A drone launcher's left rail (left as seen from the front), rising forward at 10°, needs a support that stands its rear end on a level 35 mm square crossbeam and also carries the home switch's plate; 40 are needed a year, for outdoor use, with up to about 300 N on each as the launcher fires. Measured outward from the rail's side face, forward from its rear end and up from its axis, two M6 screws enter the rail 16 and 70 mm forward on the axis, over 1.6 mm washers, and the beam's top face is centred 23 mm forward and 156 mm down, with M5 screws into its front and rear slots 30 mm out and 17.5 mm below that face. The 5 mm switch plate stands upright from 7 mm above the axis with its outer face 33.5 mm out and M5 screws 56 and 78 mm forward, 16 mm up; the switch's lead drops 40 mm out and 107 mm forward, and a carriage sweeps 13 mm out from the rail wherever it is more than 90 mm forward.

The block joins a sloping rail to a level beam and has faces in several directions. Sintered PA12 gives that shape without a tool at 40 a year, and 300 N is a light load for it.

The main body starts 14.5 mm from the rail, which leaves 1.5 mm beside the carriage. Only a pad, from 8 to 78 mm forward, reaches in to the washers. The bolt holes are 8.1 mm, so that 25 mm steel sleeves can take the clamping force and the nylon doesn't creep loose.

Below, two cheeks straddle the beam to a depth of 30 mm, turned 10° to the rail. The socket has 0.3 mm of play a side for sintering tolerance and a 1.5 mm lead-in, because the beam goes in blind from below.

The body is hollowed from the rail's side, leaving a 3 mm outer wall and solid columns round the bolts. Powder falls out of the open side. An ear above takes threaded inserts for the switch plate, and a 3.8 mm hole leads the switch's cable down inside.

The model, in CadQuery:

```python
"""Side block left."""

import cadquery as cq

LAUNCH_ANGLE = 10
RAIL_HEIGHT = 205  # rear ends above the floor
RAIL_X = 125
PROFILE = 35  # slot 8: takes the hammer nuts of the 30 series
HALF = PROFILE / 2
RAIL_OUT = RAIL_X + HALF
BUFFER_H = 20
REAR_FOOT_Y = -50
FOOT_TOP = BUFFER_H + PROFILE
BLOCK_X = (157, 188)
BLOCK_Y = (-118, -5)
BLOCK_TOP, BLOCK_EAR = 7, 24
BLOCK_BOLTS_Y = (-70, -16)
BLOCK_SLEEVE, BLOCK_WASHER = (6.2, 8, 25), (6.4, 18, 1.6)  # the washer bridges the rail's slot under the sleeve
BLOCK_SEAT = RAIL_OUT + BLOCK_WASHER[2]
BLOCK_CHEEK = 9
BLOCK_FORK = 30
SOCKET_PLAY, SOCKET_LEAD = 0.3, 1.5  # on each side of a stand's profile, in its sintered socket
SENSOR_PLATE_X = 171
SENSOR_PLATE_HOLES = [(-78, 16), (-56, 16)]
HOME_SENSOR_AT, HOME_SENSOR_TIP, SENSOR_LENGTH = (-107, 15), 151, 30
HOME_LEAD_X = HOME_SENSOR_TIP + SENSOR_LENGTH + 1.5
PLATE_T = 5
CLEARANCE = {2: 2.4, 2.5: 2.9, 3: 3.4, 4: 4.5, 5: 5.5, 6: 6.6}

RAIL = cq.Location((0, 0, RAIL_HEIGHT)) * cq.Location((0, 0, 0), (1, 0, 0), -LAUNCH_ANGLE)
FOOT_SEAT = RAIL.inverse * cq.Location((0, REAR_FOOT_Y, FOOT_TOP))


def side_view(frame, y, z):
    """Where a point of that frame lies in the rail's y and z."""
    p = (frame * cq.Location((0, y, z))).toTuple()[0]
    return p[1], p[2]


def both_halves(half):
    return [*half, *((-x, y) for x, y in half[::-1])]


def prism(corners, start, end, radius=0):
    body = cq.Workplane("YZ", origin=(start, 0, 0)).polyline(corners).close().extrude(end - start)
    return body.edges("|X").fillet(radius) if radius else body


def bores(start, places, d, length):
    return cq.Workplane("YZ", origin=(start, 0, 0)).pushPoints(places).circle(d / 2).extrude(length)


def stand_socket(depth, start, end):
    """The room of a stand's profile, with play and a lead-in. It opens toward the plane's -y, where the cheeks end at that depth."""
    half = HALF + SOCKET_PLAY
    return prism(both_halves([(half, 0), (half, SOCKET_LEAD - depth), (half + SOCKET_LEAD, -depth), (half + SOCKET_LEAD, -depth - 10)]), start, end)


def make_side_block_right():
    """Bolts to the rail and straddles the crossbeam. Drawn for the right rail, and mirrored at the end for the left one.

    x runs outward from the middle between the two rails, so the rail's side face lies at RAIL_OUT (142.5);
    y runs rearward along the rail from its rear end, so places forward of it are negative; z runs up from the rail's axis.
    """
    (x0, x1), (front, rear), cheek = BLOCK_X, BLOCK_Y, HALF + BLOCK_CHEEK
    foot = [side_view(FOOT_SEAT, y, z) for y, z in ((cheek, 14), (cheek, -BLOCK_FORK), (-cheek, -BLOCK_FORK), (-cheek, 14))]
    hollow_foot = [side_view(FOOT_SEAT, y, 10) for y in (cheek - 5, 5 - cheek)]

    part = prism([(front, BLOCK_TOP), (rear, BLOCK_TOP), (rear, -40), *foot, (front, -40)], x0, x1, 1.5)
    part = part.cut(prism([(front + 4, -11), (rear - 4, -11), (rear - 4, -40), *hollow_foot, (front + 4, -39)], x0, x1 - 3, 4))
    for first, last in ((HOME_SENSOR_AT[0], BLOCK_BOLTS_Y[0]), BLOCK_BOLTS_Y):
        part = part.cut(prism([(first + 8, -15), (last - 8, -15), (last - 8, BLOCK_TOP - 4), (first + 8, BLOCK_TOP - 4)], x0, x1 - 3, 3))
    part = part.union(prism([(-97, BLOCK_TOP), (-44, BLOCK_TOP), (-44, BLOCK_EAR), (-84, BLOCK_EAR)], SENSOR_PLATE_X + PLATE_T, x1))

    y0, y1 = BLOCK_BOLTS_Y[0] - 8, BLOCK_BOLTS_Y[1] + 8
    part = part.union(prism([(y0, -BLOCK_TOP), (y1, -BLOCK_TOP), (y1, BLOCK_TOP), (y0, BLOCK_TOP)], BLOCK_SEAT, x0))

    bolts = [(y, 0) for y in BLOCK_BOLTS_Y]
    part = part.cut(bores(RAIL_OUT, bolts, BLOCK_SLEEVE[1] + 0.1, 50))
    part = part.cut(bores(BLOCK_SEAT + BLOCK_SLEEVE[2], bolts, 11, 20))
    lead = cq.Workplane("XY", origin=(HOME_LEAD_X, HOME_SENSOR_AT[0], BLOCK_TOP)).circle(3.8 / 2).extrude(-22)
    part = part.cut(lead)  # the switch's lead runs down inside
    part = part.cut(bores(SENSOR_PLATE_X + PLATE_T, SENSOR_PLATE_HOLES, 6, 9))

    socket = stand_socket(BLOCK_FORK, x0, x1)
    foot_bolt = cq.Workplane("XZ", origin=((x0 + x1) / 2, -30, -HALF)).circle(CLEARANCE[5] / 2).extrude(-60)
    for tool in (socket, foot_bolt):
        part = part.cut(cq.Workplane(obj=tool.val().moved(FOOT_SEAT)))
    return part


part = make_side_block_right()

result = part.mirror("YZ")
```
